A split hinge pin in a prosthetic wrist snaps through a cap, and this piece is then pushed in from the open end so that the prongs can't close and the pin carries its 70 N like a solid one. From the seat of the pin's head (y 0), the pin is Ø8.6 with a flat 3.1 mm from its axis; the 4 mm split crosses the flat and runs from y 0.4 to the end at 13.9, and a 2 mm hole through the head leads into it. A turning ear with a 9 mm round bore surrounds the pin up to y 9.4, and the cap's web lies from 9.7 to 11.9 with its hole's flat 3.25 mm from the axis; the piece must hold itself, offer fingers no grip, yet come out for repair, and 40 are made a year.

The tab fills the split: 3.8 mm thick, shaped to the pin's own outline and flush with its end at y 13.9, so there is nothing to pull on.

It has to lock where it can't be reached. The pin's flat leaves a space inside the ear's round bore, just behind the cap, and the latch opens there. Its barb stands 0.6 mm above the flat, which catches the cap by 0.45 mm and still clears the turning ear.

The latch is 7.2 mm long and 0.9 mm thick. Passing the cap strains it by about 1.5 × 0.9 × 0.45 / 6.3² = 1.5 %. PETG stands that when the latch bends along the layers, so the tab is printed solid and on its side.

A nail through the hole in the pin's head drives the tab out, because the barb's holding face leans 45°. At 20° it would slide free only with friction under tan 20° = 0.36, and as the cap pushes 0.6 mm outside the latch's middle and so bends it outward, under about 0.2. PETG on PETG has 0.3 or more, so the nail would crush the latch instead of springing it. At 45° it slides free up to a friction of about 0.6. The barb's crest lies 0.4 mm nearer the root for it, which costs only 0.2 % more strain. In wear nothing pushes the 0.4 g tab outward, so this face still holds it.

The model, in CadQuery:

```python
"""Wrist pin tab. Pushed in between the prongs once the cap is on, so that they can't close and the shank bears as a solid one. It ends flush with them,
and its own latch opens behind the cap, out of reach. The origin is on the pin's axis at the seat of its head; y runs to the pin's open end, and the flat faces -z. It is printed on its side, not as it lies here"""

import math
import cadquery as cq

SIDE_PLAY = 0.3                      # beside each tongue and lug
PIN_D = 5
SEAT_PLAY = 0.3                      # on the diameter and round the head, where the pin stands still
WRIST_PIN_D, WRIST_HEAD_T = 8.6, 1.6   # its two prongs alone bear the lines' pull, with 13 MPa
PIN_FLAT = {PIN_D: 0.5, WRIST_PIN_D: 1.2}   # the flat lies on the bed, and keys the pin in its walls
BARB, BARB_L, BARB_CREST = 0.45, 1.2, 0.3   # over its hole's edge
PRONG_GAP = 4
PRONG_BARB_L = 1.8
TAB_PLAY, TAB_START = 0.2, 0.7       # of the tab between the prongs
TAB_LATCH_L, TAB_LATCH_T, TAB_LATCH_GAP, TAB_RETURN = 7.2, 0.9, 0.7, 45   # its latch, and the slope behind the barb, on which a nail springs it
END_PLAY = 0.2                       # under the barb
LEAD_IN = 0.4
EAR_IN = 28.7
EAR_OUT = 34.4
CAP_WEB = 2.2
CAP_PLAY = 0.3
LUG_T = 5
LUG_OUT = EAR_IN - SIDE_PLAY
LUG_IN = LUG_OUT - LUG_T
CAP_Y = EAR_OUT + CAP_PLAY - LUG_IN - WRIST_HEAD_T   # from the seat of the wrist pin's head
PRONG_L = CAP_Y + CAP_WEB + END_PLAY + PRONG_BARB_L


def tan(degrees):
    return math.tan(math.radians(degrees))


flat, rise = PIN_FLAT[WRIST_PIN_D] - WRIST_PIN_D / 2, SEAT_PLAY / 2 + BARB
catch, back = CAP_Y - END_PLAY / 2, flat + TAB_LATCH_T
root, crest = catch - TAB_LATCH_L, catch - rise * tan(TAB_RETURN)
thickness = PRONG_GAP - TAB_PLAY
side_top = math.sqrt((WRIST_PIN_D / 2) ** 2 - (thickness / 2) ** 2)

part = (
    cq.Workplane("XZ", origin=(0, PRONG_L, 0))
    .moveTo(-thickness / 2, flat)
    .lineTo(thickness / 2, flat)
    .lineTo(thickness / 2, side_top)
    .threePointArc((0, WRIST_PIN_D / 2), (-thickness / 2, side_top))
    .close()
    .extrude(PRONG_L - TAB_START)
    .faces("<Y").edges().chamfer(LEAD_IN)
)

# the latch is cut free along the flat, and gets its barb
latch_gap = (
    cq.Workplane("YZ")
    .moveTo(root + TAB_LATCH_GAP / 2, back)
    .lineTo(catch, back)
    .lineTo(catch, back + TAB_LATCH_GAP - WRIST_PIN_D)
    .lineTo(catch + TAB_LATCH_GAP, back + TAB_LATCH_GAP - WRIST_PIN_D)
    .lineTo(catch + TAB_LATCH_GAP, back + TAB_LATCH_GAP)
    .lineTo(root + TAB_LATCH_GAP / 2, back + TAB_LATCH_GAP)
    .threePointArc((root, back + TAB_LATCH_GAP / 2), (root + TAB_LATCH_GAP / 2, back))
    .close()
    .extrude(thickness, both=True)
)
barb = (
    cq.Workplane("YZ")
    .polyline([(crest - BARB_CREST - BARB_L, flat), (crest - BARB_CREST, flat - rise), (crest, flat - rise), (catch, flat)])
    .close()
    .extrude(thickness / 2, both=True)
)

result = part.cut(latch_gap).union(barb)
```
